A pipe-cutting crawler carries each wheel on a geared leg that leans 30 degrees, 120 mm from the body's axle. Design the leg's inner housing. Datum: the axle's centre line, x down the leg, z outward from the vehicle's middle plane.

- Body boss at x 0: 49.95 mm across, face at z 50, with an O-ring on its end. Body flank at z 38.
- Gears, module 1.5, at z 54.5 to 64.5: 32, 40 and 48 teeth at x 0, 54 and 120.
- Idler pin at x 54: 16.04 mm end, pressed into the housing.
- Wheel shaft's inner bearing, 15 x 32 x 9, at z 29 to 38; carries 1.0 kN.
- Lid on z 69: dowel holes of 4 mm at x 84, y ±29; M4 threads at x 10, y ±35.9 and x 106, y ±44.7.
- Tie bar on z 45: 6.6 mm holes at x 84, y ±29.
- Sewage and grit outside, grease inside.
- One piece for all four corners; 240 a year.

The housing must line up three shafts and keep water out. I mill it from 6061 plate and anodise it; the gear room and the seats that open into it are cut in one set-up. It is symmetrical about x, so it fits every corner.

The outline tapers from 34 to 45 mm radius, following the gears. With 6 mm walls the largest gear clears by 1.5 mm. A collar runs back to z 39, 1 mm off the flank, and gives the body's boss a long register. Another boss on the back holds the wheel shaft's inner bearing, closed at its end, so this side needs no seal.

The tie bar's M6 threads and the lid's dowels share two bosses inside, from opposite faces. The lid's screws enter from the back, through lugs outside the seal groove, so none pierces the sealed room. The groove takes a 1.5 mm O-ring. A shallow notch lets the lid be prised off.

CAD program (CadQuery, mm):

```python
"""Extension case."""

from math import asin, cos, pi, sin
import cadquery as cq

NEAR, FAR = -1, 1
SIDES = (NEAR, FAR)
RUN = 0.05
LEAD_IN = 0.5
RING_FIT = 0.02
DOWEL_FIT = 0.03
DOWEL_DEPTH = 7
LEG_LENGTH = 120
LEG_TOP_R = 34
LEG_FOOT_R = 45
LEG_WALL = 6
CASE_BACK = 45
CASE_FLOOR = 52
CASE_FACE = 69
LUG_ALONG, LUG_R, LUG_SEAT = (10, 106), 4, 55.5
LUG_BLEND = 3.2
TIE_BOSS, REGISTER = (84, 29), (58, 39)
TAIL_BOSS, TAIL_BEARING = (38, 26.5), 29  # on the case's back, for the wheel shaft's inner bearing
PRY_NOTCH = (10, 1.6, 0.8)
LEG_TEETH = (32, 40, 48)
MODULE = 1.5
LEG_IDLER = MODULE * (LEG_TEETH[0] + LEG_TEETH[1]) / 2
LEG_FLARE = asin((LEG_FOOT_R - LEG_TOP_R) / LEG_LENGTH)
LUGS = [(x, way * round((LEG_TOP_R + x * sin(LEG_FLARE)) / cos(LEG_FLARE) + 0.8, 1)) for x in LUG_ALONG for way in SIDES]
BOSS_D, BOSS_FACE = 50, 50
THIN_GROOVE = (2, 1.15)
LEG_PIN_SEAT = 16


def level(z):
    return cq.Workplane("XY", origin=(0, 0, z))


def teardrop(z, inset=0, lugs=()):
    """Two circles on the x axis and their tangents, with the points of any lugs on the upper tangent."""
    r0, r1 = LEG_TOP_R - inset, LEG_FOOT_R - inset
    u0, v0 = -r0 * sin(LEG_FLARE), r0 * cos(LEG_FLARE)
    u1, v1 = LEG_LENGTH - r1 * sin(LEG_FLARE), r1 * cos(LEG_FLARE)
    lower = [[(x, -y) for x, y in reversed(lug)] for lug in reversed(lugs)]

    def flank(wp, side):
        for p in side:
            wp = wp.lineTo(*p[0]).threePointArc(p[1], p[2]).threePointArc(p[3], p[4]).threePointArc(p[5], p[6])
        return wp

    wp = flank(level(z).moveTo(u0, v0), lugs).lineTo(u1, v1)
    wp = wp.threePointArc((LEG_LENGTH + r1, 0), (u1, -v1))
    wp = flank(wp, lower).lineTo(u0, -v0)
    return wp.threePointArc((-r0, 0), (u0, v0)).close()


def lug_points(x, y):
    """A lug's outline: blend, lug and blend, as the ends and middles of three arcs."""
    height = y * cos(LEG_FLARE) - x * sin(LEG_FLARE) - LEG_TOP_R
    dip = asin((LUG_BLEND - height) / (LUG_R + LUG_BLEND))
    reach = (LUG_R + LUG_BLEND) * cos(dip)
    middle = (pi / 2 + dip) / 2
    blend = [
        (-reach, -height),
        (-reach + LUG_BLEND * cos(middle), LUG_BLEND - height - LUG_BLEND * sin(middle)),
        (-LUG_R * cos(dip), LUG_R * sin(dip)),
    ]
    points = blend + [(0, LUG_R)] + [(-s, w) for s, w in reversed(blend)]
    return [(x + s * cos(LEG_FLARE) - w * sin(LEG_FLARE), y + s * sin(LEG_FLARE) + w * cos(LEG_FLARE)) for s, w in points]


def turned(x, *corners):
    """A round piece about a vertical axis at x; a corner is (diameter, z)."""
    return (
        cq.Workplane("XZ", origin=(x, 0, 0))
        .polyline([(d / 2, z) for d, z in corners])
        .close()
        .revolve(360, (0, 0, 0), (0, 1, 0))
    )


ties = [(TIE_BOSS[0], way * TIE_BOSS[1]) for way in SIDES]

case = teardrop(CASE_BACK).extrude(LUG_SEAT - CASE_BACK)
# the lugs blend in with the cutter's radius
case = case.union(teardrop(LUG_SEAT, lugs=[lug_points(x, y) for x, y in LUGS if y > 0]).extrude(CASE_FACE - LUG_SEAT))
# a long register on the body's boss
case = case.union(level(REGISTER[1]).circle(REGISTER[0] / 2).extrude(CASE_BACK - REGISTER[1]))
case = case.union(
    level(TAIL_BOSS[1])
    .center(LEG_LENGTH, 0)
    .circle(TAIL_BOSS[0] / 2)
    .extrude(CASE_BACK - TAIL_BOSS[1])
    .faces("<Z")
    .edges()
    .chamfer(1)
)

# the cavity, around the tie bosses
boss_width, boss_end = 13, 60
boss_length = boss_end - TIE_BOSS[1] + boss_width / 2
bosses = (
    level(CASE_FLOOR)
    .pushPoints([(TIE_BOSS[0], way * (boss_end - boss_length / 2)) for way in SIDES])
    .slot2D(boss_length, boss_width, 90)
    .extrude(CASE_FACE - CASE_FLOOR)
)
cavity = (
    teardrop(CASE_FLOOR, LEG_WALL)
    .extrude(CASE_FACE - CASE_FLOOR)
    .cut(bosses)
    .edges("|Z")
    .filter(lambda e: abs(e.Center().x - TIE_BOSS[0]) < boss_width / 2 + 0.5 and abs(e.Center().y) > TIE_BOSS[1] + 3)
    .fillet(5.5)
)
case = case.cut(cavity)

groove = (
    teardrop(CASE_FACE - THIN_GROOVE[1], 2.6)
    .extrude(THIN_GROOVE[1])
    .cut(teardrop(CASE_FACE - THIN_GROOVE[1], 2.6 + THIN_GROOVE[0]).extrude(THIN_GROOVE[1]))
)
case = case.cut(groove)

# to prise the lid off
width, reach, depth = PRY_NOTCH
notch = (
    level(CASE_FACE - depth)
    .center(reach - LEG_TOP_R, 0)
    .rect(2 * (LEG_TOP_R + reach), width)
    .extrude(depth)
    .edges("|Z")
    .fillet(1.6)
    .translate((-(LEG_TOP_R + reach), 0, 0))
)
case = case.cut(notch)

case = case.cut(
    turned(
        0,
        (0, REGISTER[1]),
        (BOSS_D + RUN + 2 * LEAD_IN, REGISTER[1]),
        (BOSS_D + RUN, REGISTER[1] + LEAD_IN),
        (BOSS_D + RUN, BOSS_FACE),
        (26, BOSS_FACE),
        (26, CASE_FACE),
        (0, CASE_FACE),
    )
)
case = case.cut(level(CASE_FACE).pushPoints(ties).circle((4 - DOWEL_FIT) / 2).extrude(-DOWEL_DEPTH))
case = case.cut(
    turned(
        LEG_IDLER,
        (0, CASE_FLOOR),
        (LEG_PIN_SEAT + 0.6, CASE_FLOOR),
        (LEG_PIN_SEAT, CASE_FLOOR - 0.3),
        (LEG_PIN_SEAT, CASE_FLOOR - 5),
        (0, CASE_FLOOR - 5),
    )
)
case = case.cut(
    turned(
        LEG_LENGTH,
        (0, CASE_FLOOR),
        (32.5 + 0.6, CASE_FLOOR),
        (32.5, CASE_FLOOR - 0.3),
        (32.5, TAIL_BEARING + 9),
        (32 - RING_FIT, TAIL_BEARING + 9),
        (32 - RING_FIT, TAIL_BEARING),
        (26, TAIL_BEARING),
        (26, TAIL_BEARING - 0.7),
        (0, TAIL_BEARING - 0.7),
    )
)

# clearance for the M4 lid screws and their heads
case = case.cut(level(CASE_BACK).pushPoints(LUGS).circle(7.6 / 2).extrude(LUG_SEAT - CASE_BACK))
case = case.cut(level(LUG_SEAT).pushPoints(LUGS).circle(4.5 / 2).extrude(CASE_FACE - LUG_SEAT))

# blind M6 threads, with their tap drill two and a half pitches deeper
case = case.cut(level(CASE_BACK).pushPoints(ties).circle(6 / 2).extrude(12))
case = case.cut(level(CASE_BACK + 12).pushPoints(ties).circle(5 / 2).extrude(2.5))

result = case
```
